One circuit of a stacked SFP port, from the module's card to the switch board. It is the longest in the connector.

All from one datum, in mm: x from the cage's rear, y from the carrier's middle plane, z from the cage's top toward the board.

- Board: face at z = 25.45, 1.57 thick or more, plated hole 0.46 ±0.05 at x = 2.15, y = 0. No solder.
- Card: 1.0 thick, middle at z = 6.3, edge at x = 18.95. Touch its upper face at y = +0.2.
- The card's slot has its wall 0.63 from the card's middle; the floor of a groove behind it is 1.35 from the card's middle, and 1.5 from x = 21.4 on. The card must not catch the tip.
- A plastic carrier, 0.76 thick, is moulded round it from x = 0.3 to 11.6. A window in the carrier leaves the run bare from x = 2.75 to 9.6.
- The next contact's tail is 2.5 ahead, and its run is at z = 7.15.
- 1 A, 35 milliohms at most with both joints; about 0.5 N on the card.
- 2,000,000 a year, from presses that deliver loose pieces.

Resistance and spring force both have to come from one strip. Phosphor bronze C51100 in spring temper conducts at 20% IACS. The run, 0.8 x 0.2 and 29 mm long, has about 16 milliohms, and the beam about 8, which leaves 11 for the joints.

It is blanked on edge, so the beam bends in the plane of its sheet, and the die sets its height at every point. That height falls from 0.8 at the carrier to 0.3 at the crest, to spread the stress. The crest rests 0.12 from the card's middle, so the card lifts it by 0.38. The tip turns back to 0.72 and beyond, behind the slot's wall, where the card can't catch it.

A single jog of 0.2, between x = 15.9 and 16.7, brings the beam to its pad. The tail is a needle eye 0.6 wide, 0.14 more than the hole, in which it closes. Tails are tinned and beams gold plated.

The part in CadQuery (millimetres):

```python
"""Contact A1."""

import math

import cadquery as cq

T = 0.25
PORT_H = 8.95
HEIGHT = 25.2
MID_Z = HEIGHT / 2
DECK = MID_Z - T - PORT_H  # from the middle to a port
CARD_H = 2.9  # from the separator to a slot's middle: a card's 2.75 and a share of the module's play
CARD_Z = [MID_Z - DECK - CARD_H, MID_Z + DECK + CARD_H]
NOSE_X = 24.4
WAFER_T = 0.76
WAFER_X = 11.6
CONTACT_T, RUN_R, ROOT_W, ROOT_L = 0.2, 0.6, 0.8, 2
RUN_W = (0.8, 0.8, 0.8, 0.6)  # staggered, the first and last rows make data pairs of about 100 ohms
TAIL = dict(length=2.1, width=0.6, neck=0.28, beam=0.17)
TAIL_X, TAIL_PITCH = 2.15, 2.5
BEAM_Z = 0.85
BEAM = [(16.9, 0.45), (19.8, 0.45), (21.3, 0.12), (21.5, 0.12), (22.45, 0.72),  # (x, from the card's middle); the tip hides in its groove
        (22.32, 0.83), (21.4, 0.42), (19.8, 0.8), (16.9, 1)]
JOG, JOG_X = 0.2, (15.9, 16.7)


def eye(length, width, neck, beam):
    """Outline of a needle-eye pin that stands on the origin."""
    return (
        cq.Sketch()
        .push([(0, length / 4)])
        .rect(neck, length / 2)
        .reset()
        .push([(0, length / 2)])
        .slot(length - neck, neck, 90)
        .ellipse(width / 2, 0.4 * length)
        .ellipse(width / 2 - beam, 0.29 * length, mode="s")
        .reset()
        .clean()
    )


def run_x(kind, row):
    """Where a contact runs toward the board, in line with its tail."""
    return TAIL_X + (row + kind / 2) * TAIL_PITCH


def jog_strip(way):
    """The contacts' strip, with the jog that sets the two rows of a slot 0.4 apart."""
    step, half = -way * JOG, CONTACT_T / 2
    miter = half * math.tan(math.atan2(step, JOG_X[1] - JOG_X[0]) / 2)
    corners = [
        (JOG_X[0] + miter, -half),
        (JOG_X[1] + miter, step - half),
        (JOG_X[1] - miter, step + half),
        (JOG_X[0] - miter, half),
    ]
    a, b = (4 * CONTACT_T, 3 * CONTACT_T)[::-way]  # outside and inside of the bends
    strip = (
        cq.Workplane("XY")
        .polyline([(0, -half), *corners[:2], (NOSE_X, step - half),
                   (NOSE_X, step + half), *corners[2:], (0, half)])
        .close()
        .extrude(2 * HEIGHT)
    )
    for (u, v), radius in zip(corners, (a, b, a, b)):
        strip = strip.edges(cq.selectors.NearestToPointSelector((u, v, HEIGHT))).fillet(radius)
    return strip


kind = 0
row = 0

x, card, way = run_x(kind, row), CARD_Z[row // 2], (-1, 1)[row % 2]
z = card + way * BEAM_Z

beam = [(WAFER_X, BEAM_Z - ROOT_W / 2), *BEAM, (WAFER_X, BEAM_Z + ROOT_W / 2)]
part = (
    cq.Workplane("XZ")
    .polyline([(u, card + way * v) for u, v in beam])
    .close()
    .extrude(WAFER_T / 2, both=True)
)

for end, width in ((HEIGHT, RUN_W[row]), (z + ROOT_L, ROOT_W)):  # a beam's root keeps its width round the corner
    outer, inner = RUN_R + width / 2, RUN_R - width / 2
    run = (
        cq.Workplane("XZ")
        .moveTo(x - width / 2, end)
        .lineTo(x - width / 2, z + RUN_R)
        .tangentArcPoint((outer, -outer))
        .lineTo(WAFER_X, z - width / 2)
        .lineTo(WAFER_X, z + width / 2)
        .lineTo(x + RUN_R, z + width / 2)
        .tangentArcPoint((-inner, inner))
        .lineTo(x + width / 2, end)
        .close()
        .extrude(WAFER_T / 2, both=True)
    )
    part = part.union(run)

tail = (
    cq.Workplane("XZ", origin=(x, 0, HEIGHT))
    .placeSketch(eye(**TAIL))
    .extrude(WAFER_T / 2, both=True)
)

result = part.union(tail).intersect(jog_strip(way))
```
